This is the cylindrical wall of a liquid receiver for R404A, standing upright in a chiller. Two dished steel heads, 76.2 mm outside at the rim, get welded to its ends. The shell alone should hold at least 0.5 L, and pipes above leave it no more than 160 mm of height.

Two fittings enter through the wall: a relief valve's socket, 12.9 mm outside, and a service valve's tube of 6.35 mm. Both must sit in the top third, where there is gas, and face the same way. Outside the wall the relief valve is 19.6 mm across its corners, and the service valve's cap is 14 mm across.

The relief valve opens at 31 bar. The air is warm and sometimes damp. We build 150 a year.

At 150 a year a length of steel tube beats a rolled and seam-welded shell. S235 welds readily to the heads and is coated with the finished vessel.

The heads set the outside at 76.2 mm. With a 2 mm wall the hoop stress at 31 bar is 3.1 x 74.2 / 4 = 58 MPa. A length of 140 mm holds 0.57 L and leaves 20 mm of the height free.

The two holes lie on one line, at 100 and 124 mm above the lower edge. At 24 mm apart the two valves clear each other by about 7 mm. The holes are 6.5 and 13 mm, a close fit for brazing and welding. They leave 14.25 mm of metal between them, so the stress there is 58 x 24 / 14.25 = 98 MPa, even if the fittings carry nothing. That is well under the 235 MPa yield. The tube is sawn square, and both holes are drilled in a jig so that they stay in line.

The part in build123d (millimetres):

```python
"""Receiver shell."""

from collections import namedtuple
from build123d import *

NX = (-1, 0, 0)
UP = (0, 0, 1)
CUT = Mode.SUBTRACT
TUBE = 25.4
PAD_T = 2
CASTER_T = 8
BASE_Z = PAD_T + CASTER_T
FLOOR_Z = BASE_Z + TUBE
Vessel = namedtuple("Vessel", "at d length head crown knuckle")  # where its foot stands, its shell, and the height and radii of its heads
RECEIVER = Vessel(Vector(148, 198, FLOOR_Z), 76.2, 140, 24, 60, 14)
VESSEL_T = 2
WELD_SOCKET_D = 13
RECEIVER_RELIEF_H = 124
LIQUID_HOLE = 6.5
ACCESS_H = 100


def rods(starts, way, d, length, mode=Mode.ADD):
    add([Solid.make_cylinder(d / 2, length, Plane(Vector(start), z_dir=way)) for start in starts], mode=mode)


def drill(starts, way, d, depth):
    rods(starts, way, d, depth, CUT)


def disc(d, zs, at=(0, 0), mode=Mode.ADD):
    rods([(*at, zs[0])], UP, d, zs[1] - zs[0], mode)


def ring(outside, bore, length):
    with BuildPart() as part:
        disc(outside, (0, length))
        disc(bore, (0, length), mode=CUT)
    return part.part


def vessel_shell(vessel, *holes):
    """Each of holes is a diameter and its height, on the -x side."""
    with BuildPart() as shell:
        add(ring(vessel.d, vessel.d - 2 * VESSEL_T, vessel.length))
        for d, z in holes:
            drill([(0, 0, z)], NX, d, vessel.d)
    return shell.part


result = vessel_shell(RECEIVER, (LIQUID_HOLE, ACCESS_H), (WELD_SOCKET_D, RECEIVER_RELIEF_H))
```
